- Holds the free end of a drop-down door's hinge pin under a pump tray.
- Datum: pin's axis y = 0, z = 0, with y to the rear; x from the face of the PP fin into which the pin is screwed.
- Pin: 8 mm shoulder, 40 mm long, then a 13 mm head. The door's lug turns on it from x 2 to 22.
- PP tray above: underside z 14, front edge y -10.
- Shut, the door's inner face is at y -12 and its lower edge at z -16. It swings 90° forward and down, and this part must clear it all the way.
- Load: the open door weighs 22 N, 200 mm ahead of the pins, and is held by heels 28 mm behind them. 22 × 200 / 28 + 22 = 179 N, so about 90 N down on each of two pins.
- Hydrofluoric acid may drip on it.
- 160 a year.

Without a second support, the pin would bend its thread in a plastic fin with 90 N × 12 mm. Here the knuckle takes 90 × 12 / 30.5 = 35 N of that load at the pin's other end.

It is routed from 15 mm PP and welded under the tray. From x 23 to 38 it leaves 1 mm to the lug and 2 mm to the pin's head. The hole is 8 mm, the shoulder's nominal size, as the pin stands still in it.

The lower front corner is a 10 mm radius about the pin. The door's face sweeps past at 12 mm, which leaves 2 mm. A square corner would reach 14 mm and jam the door.

The pin lies only 10 mm behind the tray's edge, so the top runs on rearward to give 40 mm of weld. Below, that tail tapers to 6 mm.

CAD program (build123d, mm):

```python
"""Door knuckle. Its sizes are places in the whole bench, where the pin's axis is at y = 27, z = 478.
The solid lies flat, with x to the rear, y up and z along the pin, whose axis is at x = 10, y = 10."""

from build123d import *

BAY_Z = 492
DOOR_PIVOT = (27, BAY_Z - 14)
DOOR_KNUCKLE = ((0, 15), (DOOR_PIVOT[0] - 10, DOOR_PIVOT[0] + 30), (DOOR_PIVOT[1] - 10, BAY_Z))  # carries the pivot screw's head end
SUB = Mode.SUBTRACT


def mid(ends):
    return (ends[0] + ends[1]) / 2


def size(ends):
    return ends[1] - ends[0]


def across(room):
    """The axis along which a board is thin."""
    return min((2, 1, 0), key=lambda k: size(room[k]))


def extent(room):
    return [ends for k, ends in enumerate(room) if k != across(room)]


def thick(room):
    return size(room[across(room)])


def datum(room):
    """A sketch plane that takes the bench's sizes and leaves the board lying flat, its corner at the origin."""
    u, v = extent(room)
    return Plane(origin=(-u[0], -v[0], 0))


def outline(*points, mode=Mode.ADD):
    turning = sum(a[0] * b[1] - a[1] * b[0] for a, b in zip(points, points[1:] + points[:1]))
    Polygon(*(points if turning > 0 else points[::-1]), align=None, mode=mode)


def holes(d, points):
    with Locations(*points):
        Circle(d / 2, mode=SUB)


def blend(sketch, point, r):
    fillet(sketch.vertices().sort_by_distance((*point, 0))[0], r)


(front, back), (low, top) = extent(DOOR_KNUCKLE)
with BuildPart() as part:
    with BuildSketch(datum(DOOR_KNUCKLE)) as side:
        outline((front, low), (mid((front, back)), low), (back, top - 6), (back, top), (front, top))
        blend(side, (front, low), DOOR_PIVOT[1] - low)
        holes(8, [DOOR_PIVOT])
    extrude(amount=thick(DOOR_KNUCKLE))

result = part.part
```
